The front of a handheld pH meter frames its display, guides its keys and carries its board. Sizes in mm: x from centre, y back from the face, z up from the rest under the rear half, 1 below this part's own foot.
- Rear half joins at y 8.5: 77 wide at the head, 62 at the grip, top z 201.3. Its gasket seat is 1.2 deep, inset 1.0 to 2.4; locating room to y 11.3.
- Gasket: 2.5 high, to be squeezed to 1.8.
- Case screws, 2.6 thread, ending at y 4.5: ±30.7, 185; ±28, 105; ±18, 13.5. Bosses meet at y 11.5, each pair round an O-ring 3 × 0.8 in a seat 0.62 deep in the rear boss.
- Board face y 9.5; 2.2 screws: ±31, 174; ±19.5, 99; ±19.5, 52; ±10, 21.
- Window 66.4 × 88.3 × 1, on 0.2 tape, from z 109.2; view 48 × 71.5 at z 152.75; glass at y 3.2, in a frame 54.8 × 85.3 round the same centre.
- Keys 15.8 × 8.4: x ±11.5, z 65.3, 75.8, 86.3; power 13.6 square, z 35.2. Mat edges to be pressed, 44 × 34.6 and 19 square, stand 2.4 off the board.
- IP65; 20,000 yearly.

I choose ABS, injection moulded, and keep every boss and rib in line with one straight pull, so the tool needs no slides.

The face steps back 2 mm from head to grip, and the keys lie in a field sunk 0.8 mm further. The inside follows: its floor is at y 3.2 in the head and y 5 in the grip. That leaves 2.0 mm behind the 1.2 mm window recess and 2.2 mm under the key field, but about 3 mm in the strip between the two. The side walls are thicker still: they carry the gasket's groove and the tongue, and are about 3.5 mm thick in the head. They cool last, and both they and the strip may show sink marks.

At the joint, a tongue 1 mm thick reaches y 11 and locates the rear half. The groove outside it is 0.6 mm deep; with the 1.2 mm seat opposite, it gives the gasket its 1.8 mm. All screw holes are blind and stop at y 4, so none opens through the face. The case screws come in from the back, though, and water can follow them to where the bosses meet, inside the gasket. There the O-ring, squeezed by 0.18 mm, seals on the flat end of the front boss; without it the case is not IP65.

Ribs round the key openings end at y 7.7. They press the mats' 2.4 mm edges down by 0.6 mm, or 25%. The keys have 0.3 mm of play all round.

CAD program (build123d, mm):

```python
"""Front shell."""

from build123d import *

HEAD, GRIP = 38.5, 31  # half widths
FOOT, TOP = 1, 201.3
NECK_LOW, NECK_HIGH, RAMP_LOW, RAMP_HIGH = 88.5, 104.5, 76, 112
SPLIT = 8.5
DRAFT = 1
FRONT_ROWS = [(SPLIT, 0, 0, 0, 0), (7.7, 0.05, 0.05, 0.05, 0.05), (3.6, 0.2, 3.3, 0.2, 2.9), (-0.5, 4.4, 6.5, 3, 5.7)]
HEAD_FLOOR, GRIP_FLOOR = 3.2, 5  # inside of the front shell
LIP_OUT, LIP_IN, LIP_END = 2.6, 3.6, 11  # the front shell's tongue
REBATE = 1
GROOVE_DEEP = 0.6
CASE_SCREWS = [(s * x, z) for x, z in ((30.7, 185), (28, 105), (18, 13.5)) for s in (1, -1)]
PILOT_END = 4
BOSS_END = 11.5
WINDOW_W, WINDOW_LOW, WINDOW_HIGH, WINDOW_R, WINDOW_T, TAPE_T = 66.4, 109.2, 197.5, (1, 5.5), 1, 0.2
VIEW_W, VIEW_H, VIEW_Z = 48, 71.5, 152.75
GLASS_W = 52
GLASS_H = 82.5
FRAME_WALL = 1.2
FRAME_W, FRAME_H = GLASS_W + 0.4 + 2 * FRAME_WALL, GLASS_H + 0.4 + 2 * FRAME_WALL
RIM_Y, FIELD_Y, FIELD_W, FIELD_TOP = 2, 2.8, 46.6, 93.7
KEY_SIZE, POWER_SIZE = (15.8, 8.4, 2.5), (13.6, 13.6, 4.5)  # width, height, corner radius
KEY_X = 11.5
KEY_PITCH = 10.5
KEY_Z = 75.8
POWER_Z = 35.2
KEYS = [(s * KEY_X, k * KEY_PITCH) for k in (1, 0, -1) for s in (-1, 1)]
MAT_SIZE, POWER_MAT_SIZE, MAT_T = (47, 37.6), (22, 22), 1.2
MAT_LIP_IN, MAT_LIP_H, MAT_SQUEEZE = 1.5, 1.2, 0.6  # a sealing lip round each mat
BOARD_Y = 9.5
BOARD_SCREWS = [(s * x, z) for x, z in ((31, 174), (19.5, 99), (19.5, 52), (10, 21)) for s in (1, -1)]
UP = (Align.CENTER, Align.CENTER, Align.MIN)


def facing(y):
    """A sketch plane at depth y that looks to the front."""
    return Plane.XZ.offset(-y)


def backing(y):
    """A sketch plane at depth y that looks to the back."""
    return Plane(origin=(0, y, 0), x_dir=(-1, 0, 0), z_dir=(0, 1, 0))


def front(y, x=0, z=0):
    return facing(y).location * Pos(x, z)


def outline(y, head, grip=None, top=None, foot=None):
    """The case's outline at depth y, drawn in by so much."""
    grip, top, foot = (head if v is None else v for v in (grip, top, foot))
    a, b, low = HEAD - head, GRIP - grip, FOOT - 0.7 + foot
    right = [(b, low + b / 10), (b, NECK_LOW + 0.22 * grip), (a, NECK_HIGH + 0.22 * head), (a, TOP - top)]
    radii = [11 - 0.45 * grip, 14, 16, 7 - 0.45 * top]
    with BuildSketch(facing(y)) as sketch:
        with BuildLine():
            FilletPolyline((0, low), *right, *((-x, z) for x, z in right[::-1]), radius=[5 * b, *radii, *radii[::-1]], close=True)
        make_face()
    return sketch.sketch.face()


def band(y, outer, inner, height):
    """A ring that follows the outline, from depth y backward."""
    return Solid.extrude(Face(outline(y, outer).outer_wire(), [outline(y, inner).outer_wire()]), (0, height, 0))


def key_field(y, spread):
    half, low = FIELD_W / 2 + 0.7 * spread, 6.2 - 0.6 * spread
    high = FIELD_TOP + 1.7 * spread
    with BuildSketch(facing(y)) as sketch:
        with BuildLine():
            FilletPolyline((0, low), (half, low + half / 10), (half, high), (-half, high), (-half, low + half / 10), radius=[120, 8, 6, 6, 8], close=True)
        make_face()
    return sketch.sketch.face()


def window_shape(grow=0):
    with BuildSketch() as sketch:
        with Locations((0, WINDOW_LOW - grow)):
            Rectangle(WINDOW_W + 2 * grow, WINDOW_HIGH - WINDOW_LOW + 2 * grow, align=(Align.CENTER, Align.MIN))
        for end in (0, -1):
            fillet(sketch.vertices().group_by(Axis.Y)[end], WINDOW_R[end] + grow)
    return sketch.sketch


def rounded(size, grow=0):
    """A key's width, height and corner radius, grown all round."""
    return size[0] + 2 * grow, size[1] + 2 * grow, size[2] + grow


def mat_ring(size, width):
    """A band along a keymat's sealing lip."""
    middle = (size[0] - 2 * MAT_LIP_IN, size[1] - 2 * MAT_LIP_IN, 2.4)
    with BuildSketch() as sketch:
        RectangleRounded(*rounded(middle, width / 2))
        RectangleRounded(*rounded(middle, -width / 2), mode=Mode.SUBTRACT)
    return sketch.sketch


with BuildPart() as shell:
    loft([outline(*row) for row in FRONT_ROWS], ruled=True)
    with BuildSketch(Plane.YZ):  # the face falls from the head to the grip
        with BuildLine():
            Polyline((0, RAMP_HIGH), (0, TOP + 1), (-1, TOP + 1), (-1, -2), (RIM_Y, -2), (RIM_Y, RAMP_LOW))
            Spline((RIM_Y, RAMP_LOW), (0, RAMP_HIGH), tangents=((0, 1), (0, 1)))
        make_face()
    extrude(amount=HEAD + 1, both=True, mode=Mode.SUBTRACT)
    edges = [edge for face in shell.faces() if face.normal_at().Y < -0.98 for edge in face.edges()]
    fillet([edge for edge in edges if edges.count(edge) == 1], 1.5)
    loft([key_field(FIELD_Y, 0), key_field(-0.2, 3)], ruled=True, mode=Mode.SUBTRACT)
    add(band(SPLIT, LIP_OUT, LIP_IN + 1, LIP_END - SPLIT))
    add(band(SPLIT - GROOVE_DEEP, REBATE, LIP_OUT, GROOVE_DEEP), mode=Mode.SUBTRACT)
    with BuildPart(mode=Mode.SUBTRACT) as room:  # the room inside
        loft([outline(LIP_END, LIP_IN - 0.05), outline(SPLIT - 1, LIP_IN), outline(HEAD_FLOOR, LIP_IN + 0.2, 6, LIP_IN + 0.2, 5.6)], ruled=True)
        fillet(room.faces().sort_by(Axis.Y)[0].edges(), 1.1)
        with BuildSketch(Plane.YZ):
            Polygon((0, 0), (GRIP_FLOOR, 0), (GRIP_FLOOR, FIELD_TOP + 1), (HEAD_FLOOR - 1, FIELD_TOP + 8), (0, FIELD_TOP + 8), align=None)
        extrude(amount=HEAD, both=True, mode=Mode.SUBTRACT)
    # window recess, view and key holes
    with BuildSketch(facing(WINDOW_T + TAPE_T)):
        add(window_shape(0.25))
    extrude(amount=2, mode=Mode.SUBTRACT)
    with BuildSketch(backing(0)):
        with Locations((0, VIEW_Z)):
            RectangleRounded(VIEW_W, VIEW_H, 1)
        with Locations([(x, KEY_Z + z) for x, z in KEYS]):
            RectangleRounded(*rounded(KEY_SIZE, 0.3))
        with Locations((0, POWER_Z)):
            RectangleRounded(*rounded(POWER_SIZE, 0.3))
    extrude(amount=GRIP_FLOOR + 1, mode=Mode.SUBTRACT)
    # ribs that squeeze the keymats' lips, and ribs that place the LCD frame
    for z, size in ((KEY_Z, MAT_SIZE), (POWER_Z, POWER_MAT_SIZE)):
        with BuildSketch(backing(GRIP_FLOOR)):
            with Locations((0, z)):
                add(mat_ring(size, 1.4))
        extrude(amount=BOARD_Y - MAT_T - MAT_LIP_H + MAT_SQUEEZE - GRIP_FLOOR, taper=DRAFT)
    with BuildSketch(backing(HEAD_FLOOR)):
        with Locations((0, VIEW_Z)):
            with GridLocations(FRAME_W + 1.6, 0, 2, 1):
                Rectangle(1.2, 30)
            with Locations((0, -FRAME_H / 2 - 0.8)):
                Rectangle(30, 1.2)
            with Locations([(s * 15, FRAME_H / 2 + 0.2) for s in (1, -1)]):
                Rectangle(1.2, 3, align=(Align.CENTER, Align.MIN))
    extrude(amount=2)
    # screw bosses
    for places, end, d, pilot in ((CASE_SCREWS, BOSS_END, 6, 2.1), (BOARD_SCREWS, BOARD_Y, 4.4, 1.8)):
        with Locations([front(end, x, z) for x, z in places]):
            Cone(d / 2, d / 2 + 0.1, end - HEAD_FLOOR + 0.1, align=UP)
            Cone(pilot / 2 + 0.03, pilot / 2 - 0.04, end - PILOT_END, align=UP, mode=Mode.SUBTRACT)

result = shell.part
```
